Rain and grass dust must stay out of the mower's control box where its rear lid closes. The lid is a flat steel sheet, 596 mm wide and 400 mm high, and comes off whenever a battery is changed.

What it closes against, measured from its edges: at top and bottom the box has flanges 24 mm deep. At the sides there is only the bare edge of a 2 mm sheet. Six screws hold the lid, three along each flange, 14 mm from the edge, at the middle and 250 mm to each side. Their nuts sit on the flanges as round bodies, 8.7 mm across and 2 mm high.

The box is vented elsewhere, so there is no pressure to hold. The seal should survive careless tightening and must not get lost when the lid lies in the grass. 300 a year.

The nuts stand 2 mm proud, and that can be put to use. If the lid tightens onto them, no one can crush the seal. So the gasket is 3 mm thick when free, and the screws squeeze it to 2 mm, by a third.

Closed-cell foam suits this: it follows a wavy sheet under the light pull of six screws, and at so small a squeeze open cells would soak up rain and let it through. It is die cut in one piece, so there are no joints at the corners to leak, and glued to the lid, so it stays with it.

The outline matches the lid, 596 × 400 mm. Top and bottom strips are 24 mm, the full depth of the flanges. The side strips are 10 mm: only a 2 mm edge presses into them, but the width gives the glue a hold. It does not help a lid that sits off, since on one side the edge then moves out from under the foam. The screws see to that: M5 in holes of 5.5 mm, they let the lid shift by 0.25 mm, and 1.75 mm of the edge stays covered.

Six holes of 9.7 mm clear the nuts by 0.5 mm all round.

CAD program (CadQuery, mm):

```python
"""Lid gasket. Glued to the lid; the lid's screws tighten on their nuts and squeeze it by a third.
The glued face is y = 0; x = 0 is the lid's middle, and z = 0 lies 205 below its lower edge."""

import cadquery as cq

BOX_HALF = 298
BOX_FOOT = 205
BOX_EAVE = 605
BOX_T = 2
BOX_RETURN = 22
LID_SCREW_X = (-250, 0, 250)
GASKET_FREE = 3
GASKET_SIDE = 10
CLINCH = {5: (6.4, 8.7, 2), 6: (8.7, 11, 4)}  # self-clinching nuts: shank, body, height
LID_SCREWS = [(x, z) for z in (BOX_FOOT + 14, BOX_EAVE - 14) for x in LID_SCREW_X]

height = BOX_EAVE - BOX_FOOT
middle = (0, 0, (BOX_FOOT + BOX_EAVE) / 2)

opening = (
    cq.Workplane("XZ", origin=middle)
    .rect(2 * (BOX_HALF - GASKET_SIDE), height - 2 * (BOX_RETURN + BOX_T))
    .extrude(GASKET_FREE)
    .edges("|Y")
    .fillet(5)
)
screw_holes = (
    cq.Workplane("XZ")
    .pushPoints(LID_SCREWS)
    .circle(CLINCH[5][1] / 2 + 0.5)
    .extrude(GASKET_FREE)
)
gasket = (
    cq.Workplane("XZ", origin=middle)
    .rect(2 * BOX_HALF, height)
    .extrude(GASKET_FREE)
    .edges("|Y")
    .fillet(5)
    .cut(opening)
    .cut(screw_holes)
)

result = gasket
```
